- Carries the blades of a vacuum pump's first stage and passes the drive on to the second rotor: 1,440 rpm, 5 N m, weeks without a stop, in mineral oil.
- Datum, in mm: z 0 at the front plate's face, z toward the second stage.
- Chamber: 90 bore, centred 9 off the shaft axis, z 0 to 100. Gap 0.07 at the nearest point, end play 0.08 in all.
- Two blades, 8.4 thick and 38 deep, lie in line across the axis with springs between them.
- Plain bearings of 30 bore: z −24.5 to 0, and 100 to 115.
- Two lip seals for a 25 shaft, z −45.5 to −24.5. The shaft is pushed through them.
- Fan, 15 long, from z −50, then a coupling hub to z −95; both 19 bore, on one 6 × 6 × 32 key.
- The second rotor's tongue, 8 wide, lies at z 108.5 to 115.5, square to the blades.
- Yearly number: 3,000.

One piece of C45 steel carries everything from coupling to tongue, so body and journals can be ground true to each other. It is turned, slotted, hardened on the seal tracks and ground. Soft tracks would wear sooner under the lips.

The body is 90 − 2 × (9 + 0.07) = 71.86 mm in diameter and 99.92 mm long. An 8.5 mm slot runs right across it, so that the springs can push the two blades apart; the journals hold the two halves together. The blades have 0.1 mm of play. The slot overruns the body slightly at both ends, so no corner is left to catch them, as long as its ends are square. A milling cutter alone would leave them round, 4.25 mm in radius, and the blades' square corners would jam there. So the ends are broached after milling, to corners of 0.15 mm radius at most.

Journals of 29.95 mm leave 0.05 mm for oil. The shaft then steps down to 25 mm for the seals and 19 mm for the drive, so each piece goes on from the drive end up to its place. A cone from 22 to 25 mm opens the lips, and its end is the shoulder that the fan rests on.

The rear journal ends in a cross slot, 8.05 mm wide and 7 mm deep, for the tongue.

The part in build123d (millimetres):

```python
"""HV rotor."""

from build123d import *

Z = Vector(0, 0, 1)
HIGH = (Align.CENTER, Align.CENTER, Align.MAX)
HOUSING_L = 111
ADAPTOR_L = 20
BORE_D = 90
OFFSET = 9
PLAY = 0.05
TOP_GAP = 0.07
ROTOR_D = BORE_D - 2 * (OFFSET + TOP_GAP)
HV_END_PLAY = 0.08
FRONT_T = 20
HV_L = 100
JOURNAL_D = 30
SEAL_D = 25
SHAFT_D = 19
FRONT_JOURNAL_L, SEAL_TRACK_L, REAR_JOURNAL_L, TONGUE_W, TONGUE_L = 24, 26, 15, 8, 7
SLOT_W = 8.5
SLOT_OVER = 0.2
MOTOR_SHAFT_L, KEY_W, KEY_L, KEY_SEAT, KEY_END = 40, 6, 32, 6, 4  # DIN 6885
JAW_GAP = 16
MOTOR_Y = HOUSING_L + ADAPTOR_L
SHAFT_END_Y = MOTOR_Y - MOTOR_SHAFT_L - JAW_GAP
Y_HV = -FRONT_T
SHAFT_L = SHAFT_END_Y - Y_HV
KEYWAY_Z = -SHAFT_L + KEY_END + KEY_L / 2 + 6


def track(path, width):
    """What a round cutter sweeps along a path."""
    with BuildSketch() as sketch:
        for a, b in zip(path, path[1:]):
            SlotCenterPoint((Vector(a) + Vector(b)) / 2, b, width)
    return sketch.face()


def drafted(face, z0, z1, angle=0):
    """The face, set at z0 and drawn to z1, narrowing by the angle."""
    way = Z * abs(z1 - z0)
    solid = Solid.extrude_taper(face, way, angle) if angle else Solid.extrude(face, way)
    return Pos(Z=z0) * (solid if z1 > z0 else solid.mirror(Plane.XY))


def upright(face, y0, y1, angle=0):
    """The same for a face in plan (x, z), drawn from y0 to y1."""
    return Rot(X=90) * drafted(face, -y0, -y1, angle)


def cut(*solids):
    add(list(solids), mode=Mode.SUBTRACT)


def turned(profile):
    """Revolves corners (diameter, z) about Z."""
    with BuildSketch(Plane.XZ) as section:
        Polygon(*[(d / 2, z) for d, z in profile], align=None)
    revolve(section.sketch, Axis.Z)


def hv_rotor_profile():
    """From the coupling end; a cone leads the seals' lips on."""
    journal, z0, z1, step, seat = JOURNAL_D - PLAY, HV_END_PLAY / 2, HV_L - HV_END_PLAY / 2, -FRONT_JOURNAL_L, -FRONT_JOURNAL_L - SEAL_TRACK_L
    end = HV_L + REAR_JOURNAL_L
    return [(SHAFT_D - 1.6, -SHAFT_L), (SHAFT_D, 0.8 - SHAFT_L), (SHAFT_D, seat), (SEAL_D - 3, seat), (SEAL_D, seat + 4), (SEAL_D, step), (journal - 1, step), (journal, step + 0.5),
            (journal, z0), (ROTOR_D, z0), (ROTOR_D, z1), (journal, z1), (journal, end - 0.5), (journal - 1, end)]


def slotted(profile, length):
    turned([(0, profile[0][1]), *profile, (0, profile[-1][1])])
    with Locations((0, 0, length / 2)):
        Box(SLOT_W, BORE_D, length + 2 * SLOT_OVER, mode=Mode.SUBTRACT)


def key_outline(z):
    return track([(0, z - (KEY_L - KEY_W) / 2), (0, z + (KEY_L - KEY_W) / 2)], KEY_W)


with BuildPart() as rotor:
    slotted(hv_rotor_profile(), HV_L)
    cut(upright(key_outline(KEYWAY_Z), KEY_SEAT, SHAFT_D))
    with Locations((0, 0, HV_L + REAR_JOURNAL_L)):  # slot that drives the second rotor
        Box(JOURNAL_D, TONGUE_W + PLAY, TONGUE_L, align=HIGH, mode=Mode.SUBTRACT)

result = rotor.part
```
